Front and rear of a rolling cabinet each stand on one of these, so 40,000 a year are needed. Measure from the cabinet's front plane and centreline; the rail's underside is 32 mm above the floor. Two swivel casters with M6 x 10 stems stand at ±118 mm, 16 mm behind the front, and each brings up to 185 N, at a wheel that trails 9 mm in any direction. The load comes down through sheet-metal side walls, inner faces at ±138.3, and their hollow posts, whose inner faces at ±124.4 reach 20 mm back and end 34 mm above the floor. In front of that, the posts' front faces reach down to 32 mm. ST3.5 screws from below hold the walls at ±130.9, 39 and 53 mm behind the front. The gap between the posts, up to 52 mm above the floor, should be closed.

Load enters at the caster and leaves through the post, whose inner face stands only 6.4 mm from the caster's axis. Keeping them this close means that the rail hardly has to bend. It is 2 mm DC01, thick enough to take a clinch nut for the M6 stem in an 8.7 mm hole and to resist the twist of the trailing wheel, 185 N x 9 mm = 1.7 Nm.

The base is 64 mm deep. Its front edge is turned up 20 mm to close the gap between the posts, and a 12 mm rib stiffens the rear. Flat ears reach out under the posts and walls to ±137.8 mm and start 4 mm behind the front, clear of the posts' front faces. Four 4.5 mm holes in them pass the wall screws.

One die pierces, blanks and flanges it. The shape is symmetrical, so the same rail turned round serves the rear. The nut holes are masked when it is powder coated.

The part in CadQuery (millimetres):

```python
"""Base rail. The front rail; turned round, it is the rear one.

The origin is on the centreline, in the middle of the cabinet's depth and at the rail's underside;
the cabinet's front plane is y = -203.
"""

import cadquery as cq

WIDTH = 280
DEPTH = 410
PANEL_T = 0.6
RAIL_T = 2
RAIL_R = 1.5  # inside radius of the bends
RELIEF_D = 0.5
FIT = 0.5  # between two panels: room for the coat and the scatter of the bends
SCREW_CLEAR = 4.5
CASE_X = WIDTH / 2 - PANEL_T - FIT
CASE_Y = DEPTH / 2 - 2  # from the cabinet's middle to its front plane
WALL_X = CASE_X - PANEL_T
POST_W = 14.5
BAY_X = CASE_X - POST_W
FLANGE_X = CASE_X - 8  # the wall screws
EDGE_H = 20  # height of the front edge
RAIL_D, RAIL_RIB_H = 64, 12
RAIL_SCREW_YS = (150, 164)
CASTER_X = 118
CASTER_Y = CASE_Y - 16
NUT_HOLE = 8.7  # for an M6 clinch nut
EAR_X, EAR_Y = WALL_X - FIT, CASE_Y - RAIL_T - RAIL_R - RELIEF_D  # the rail's ears
EAR_D = RAIL_D - 2 * (CASE_Y - EAR_Y)

front, back = -CASE_Y, RAIL_D - CASE_Y
outer_r = RAIL_R + RAIL_T

rail = (
    cq.Workplane("YZ")
    .moveTo(front, EDGE_H)
    .lineTo(front, outer_r)
    .tangentArcPoint((outer_r, -outer_r))
    .lineTo(back - outer_r, 0)
    .tangentArcPoint((outer_r, outer_r))
    .lineTo(back, RAIL_RIB_H)
    .lineTo(back - RAIL_T, RAIL_RIB_H)
    .lineTo(back - RAIL_T, outer_r)
    .tangentArcPoint((-RAIL_R, -RAIL_R))
    .lineTo(front + outer_r, RAIL_T)
    .tangentArcPoint((-RAIL_R, RAIL_R))
    .lineTo(front + RAIL_T, EDGE_H)
    .close()
    .extrude(BAY_X - FIT, both=True)
)

# ears that carry the sides and their posts
ears = cq.Workplane("XY", origin=(0, -EAR_Y, 0)).box(
    2 * EAR_X, EAR_D, RAIL_T, centered=(True, False, False)
)

result = (
    rail.union(ears)
    .copyWorkplane(cq.Workplane("XY"))
    .pushPoints([(s * FLANGE_X, -y) for s in (-1, 1) for y in RAIL_SCREW_YS])
    .circle(SCREW_CLEAR / 2)
    .cutBlind(RAIL_T)
    .copyWorkplane(cq.Workplane("XY"))
    .pushPoints([(-CASTER_X, -CASTER_Y), (CASTER_X, -CASTER_Y)])
    .circle(NUT_HOLE / 2)
    .cutBlind(RAIL_T)
)
```
